- Keeps a battery pack down on the floor of a small electronics box, also when the box is carried upside down.
- Datum: midway between two threaded standoffs, at the height of their tops. They take M3 screws and stand 28 mm apart across the box (y = ±14).
- Pack: 38 x 70 x 38 mm, 200 g. Its near face is at x = 14, its top at z = 29, and it runs on to x = 52. Foam blocks hold it sideways.
- A soft foam pad, 22 x 40 mm and 3 mm thick, lies on the pack, centred on x = 30; it should be pressed to about 2.2 mm.
- A circuit board ends at x = -15, on the other side of the standoffs.
- Load: 2.5 times the pack's weight, 5 N upward.
- Dry, inside a sealed box. 1,500 a year.

The screws are low and beside the pack, and the hold is needed on top, so the natural shape is a Z: foot, riser and arm. One strip of 1.5 mm aluminium, laser-cut and bent twice, makes it without any tool of its own.

The foot starts 6 mm ahead of the screws, well short of the circuit board. The riser stands against the pack's near face, so it also stops the pack from sliding toward the boards. The arm's underside is 31.2 mm above the standoffs, which leaves the pad its 2.2 mm, and it reaches to x = 43, past the pad's end.

The strip is 44 mm wide, a little more than the pad. With 5 N at the pad's middle, 30 mm from the screws, the moment is 150 N mm. Across the two 3.4 mm holes the section modulus is 14 mm³, so the stress is 11 MPa.

The part in build123d (millimetres):

```python
"""Pack holder. The origin is the middle of the box's underside; the brief's datum, between the standoffs' tops, lies at (33, 0, 12)."""

from build123d import *

BOX_FLOOR = 3
STANDOFF_L = 12
CELLS_X = 66
CELLS = (38, 70, 38)
HOLDER_X, HOLDER_Y, HOLDER_W, HOLDER_T, HOLDER_PAD = 33, 14, 44, 1.5, (3, 2.2)  # pad free and fitted
SIDES = (-1, 1)


def rod(start, end, d):
    way = Vector(end) - Vector(start)
    return Solid.make_cylinder(d / 2, way.length, Plane(start, z_dir=way))


def folded(points, thick, radius, width):
    """Sheet of that width along y, bent along the (x, z) points of its middle."""
    with BuildPart() as sheet:
        with BuildSketch(Plane.XZ):
            with BuildLine():
                FilletPolyline(*points, radius=radius + thick / 2)
            trace(line_width=thick)
        extrude(amount=width / 2, both=True)
    return sheet.part


HOLDER_SCREWS = [(HOLDER_X, side * HOLDER_Y) for side in SIDES]
HOLDER_TOP = BOX_FLOOR + CELLS[2] + HOLDER_PAD[1]
HOLDER_LINE = [(HOLDER_X - 6, STANDOFF_L + HOLDER_T / 2), (CELLS_X - CELLS[0] / 2 - HOLDER_T / 2, STANDOFF_L + HOLDER_T / 2),
               (CELLS_X - CELLS[0] / 2 - HOLDER_T / 2, HOLDER_TOP + HOLDER_T / 2), (CELLS_X + 10, HOLDER_TOP + HOLDER_T / 2)]

with BuildPart() as holder:
    add(folded(HOLDER_LINE, HOLDER_T, HOLDER_T, HOLDER_W))
    ends = holder.edges().filter_by(Axis.Z).group_by(Axis.X)
    fillet(ends[0] + ends[-1], 3)
    add([rod((x, y, 0), (x, y, STANDOFF_L + 5), 3.4) for x, y in HOLDER_SCREWS], mode=Mode.SUBTRACT)

result = holder.part
```
